On the motor of a vacuum robot's main brush, the first gear turns at about 7,900 rpm and passes on up to 19 N mm when the brush jams. The motor's plain round shaft is 2.3 mm in diameter and ends, with a 0.2 mm chamfer, 12 mm from the motor's face, which is the datum. An acetal gear of module 0.6 with 17 unshifted teeth lies 10.2 mm beside the shaft, from 8.4 to 12.4 mm high, inside a greased box that leaves room from 4 to 13 mm; 100,000 pinions are needed a year.

A plastic pinion would creep on a plain shaft and lose its grip, so this one is brass C360, turned from bar and hobbed.

The centre distance asks for 17 teeth of module 0.6, 11.4 mm over the tips. With 17 teeth no profile shift is needed against undercut.

The bore is reamed to 2.28 mm, 0.02 mm under the shaft, and the pinion is pressed on until flush with the shaft's end. A lead-in of 0.25 mm starts it straight; with the shaft's chamfer, that leaves 4.15 mm of grip. Even at a modest 50 MPa and a friction of 0.1, that holds 0.1 × 50 × π × 2.3² × 4.15 / 2 = 172 N mm, over nine times the jam torque.

At 4.6 mm wide it reaches from 7.4 to 12 mm and meshes over 3.6 mm. The tooth force is only 19 / 5.1 = 3.7 N, so this is ample.

The part in CadQuery (millimetres):

```python
"""Roller pinion. z = 0 is its end toward the motor, 7.4 mm from the motor's face."""

import math
import cadquery as cq

ROLLER_TRAIN = [(0.6, 17, 17, 0), (0.6, 17, 40, 0), (0.7, 11, 32, 0.35)]  # with an idler, 6.8 : 1
BACKLASH = 0.08  # off each tooth, in modules


def polar(r, angle):
    return r * math.cos(math.radians(angle)), r * math.sin(math.radians(angle))


def teeth(module, count, shift):
    """A 20 degree involute spur gear with a tooth on +x."""
    pressure, pitch = math.radians(20), module * count / 2
    base, tip, root = pitch * math.cos(pressure), pitch + module * (1 + shift), pitch - module * (1.25 - shift)
    foot = max(base, root)

    def flank(r, middle, side):
        roll = math.acos(min(base / r, 1))
        half = (math.pi / 2 + 2 * shift * math.tan(pressure) - BACKLASH) / count + math.tan(pressure) - pressure - math.tan(roll) + roll
        return polar(r, middle + side * math.degrees(half))

    step, waist = 360 / count, (foot + tip) / 2
    outline = cq.Workplane("XY").moveTo(*flank(root, -step, 1))
    for middle in (k * step for k in range(count)):
        outline = (
            outline.lineTo(*flank(root, middle, -1))
            .lineTo(*flank(foot, middle, -1))
            .threePointArc(flank(waist, middle, -1), flank(tip, middle, -1))
            .lineTo(*flank(tip, middle, 1))
            .threePointArc(flank(waist, middle, 1), flank(foot, middle, 1))
            .lineTo(*flank(root, middle, 1))
        )
    return outline.close()


BIG_PINION_W = 4.6
BIG_PINION_BORE = 2.28
PINION_LEAD = 0.25


def motor_pinion(stage, width, bore):
    return (
        teeth(stage[0], stage[1], stage[3])
        .moveTo(0, 0)
        .circle(bore / 2)
        .extrude(width)
        # lead-in chamfer at the mouth of the bore
        .edges(cq.selectors.NearestToPointSelector((0, 0, 0)))
        .chamfer(PINION_LEAD)
    )


result = motor_pinion(ROLLER_TRAIN[0], BIG_PINION_W, BIG_PINION_BORE)
```
